Design the sliding plate that carries a lens and a hot, sprung platen above a 96-well plate. The user pushes it back 100 mm for cleaning.

Origin: the centre of the wells, y to the rear.

- It runs in two side channels, 148 apart and 6.3 high, under a deck that is open between x ±57.
- It meets a wall at y -68.5 in front, and 4 mm stop screws at x ±45, y 172 when back.
- Lens: 125 x 80 x 3, laid in from above. Clear beam: 109 x 73.
- Below hang four M4 shoulder screws at x ±45, y ±56, whose springs push up with 120 N in all, and two M3 stop pillars at x ±22, y -56.
- On top, an upright flap takes M3 screws at x ±34, y -56.
- A 4 mm latch pin drops in at x 68, y -57.
- Heater leads need an anchor at y 128.

Stray light must not reflect. 1,500 a year.

The channels decide the outside: a 6 mm plate, 147.7 mm wide, has 0.3 mm of play both ways. Its rear edge lies at y 70, so it meets the stop screws after exactly 100 mm. A tail 30 mm wide runs back between those screws to y 140 and holds the leads' anchor.

Aluminium 6061-T6 is lasered to outline, then milled for the lens seat. This is 125.6 x 80.6 mm and 3.3 mm deep, so the lens lies below the top face and cannot rub on the deck. The 109 x 73 mm beam opening leaves a ledge at least 3.8 mm wide for the lens.

With a plate clamped, the springs press the carriage up against the deck. They stand only 12 mm inside the deck's opening, so the plate hardly bends. Tapped holes take the shoulder screws, pillars and flap directly. The latch hole is 4.2 mm for the 4 mm pin. Black anodising takes up stray light.

The model, in CadQuery:

```python
"""Carriage. It carries the lens and the sprung platen; its tail holds the heater's leads."""

import cadquery as cq


def grid(xs, ys):
    return [(x, y) for x in xs for y in ys]


def pm(half, middle=0):
    return middle - half, middle + half


THIN = 1.5
BULKHEAD_Y = 2
BULKHEAD_BACK = BULKHEAD_Y + THIN
BAY = 72
PLATE_T = 6
CARRIAGE_X = 74
CARRIAGE_Y = (BULKHEAD_BACK, BAY + 70)
CARRIAGE_TAIL = (30, 70)
CARRIAGE_PLAY = 0.3
COVER_LATCH = (68, 15)
LATCH_PIN = 4
FLAP_SCREWS = grid(pm(34), (16,))
LENS = (125, 80, 3)
LENS_R = 3
LENS_PLAY = 0.6
LENS_SEAT = 3.3
BEAM = (109, 73)
HANGERS = grid(pm(45), pm(56))
PLATEN_STOPS = grid(pm(22), (-56,))


def rounded(size, r, y=0, z=0):
    return (
        cq.Workplane("XY", origin=(0, y, z))
        .box(*size[:2], PLATE_T, centered=(True, True, False))
        .edges("|Z")
        .fillet(r)
    )


front, rear = (y - BAY for y in CARRIAGE_Y)
carriage = (
    rounded((2 * CARRIAGE_X - CARRIAGE_PLAY, rear - front), 3, y=(front + rear) / 2)
    .union(rounded((CARRIAGE_TAIL[0], 2 * CARRIAGE_TAIL[1]), 3, y=rear))
    .cut(rounded(BEAM, 3))
    .cut(
        rounded(
            (LENS[0] + LENS_PLAY, LENS[1] + LENS_PLAY),
            LENS_R + LENS_PLAY / 2,
            z=PLATE_T - LENS_SEAT,
        )
    )
)
carriage = (
    carriage.faces(">Z")
    .workplane(origin=(0, 0, 0))
    .pushPoints(HANGERS)
    .hole(4)
    .pushPoints(PLATEN_STOPS)
    .hole(3)
)
carriage = (
    carriage.faces(">Z")
    .workplane(origin=(0, -BAY, 0))
    .pushPoints(FLAP_SCREWS)
    .hole(3)
    .pushPoints([COVER_LATCH])
    .hole(LATCH_PIN + 0.2)
)

result = carriage
```
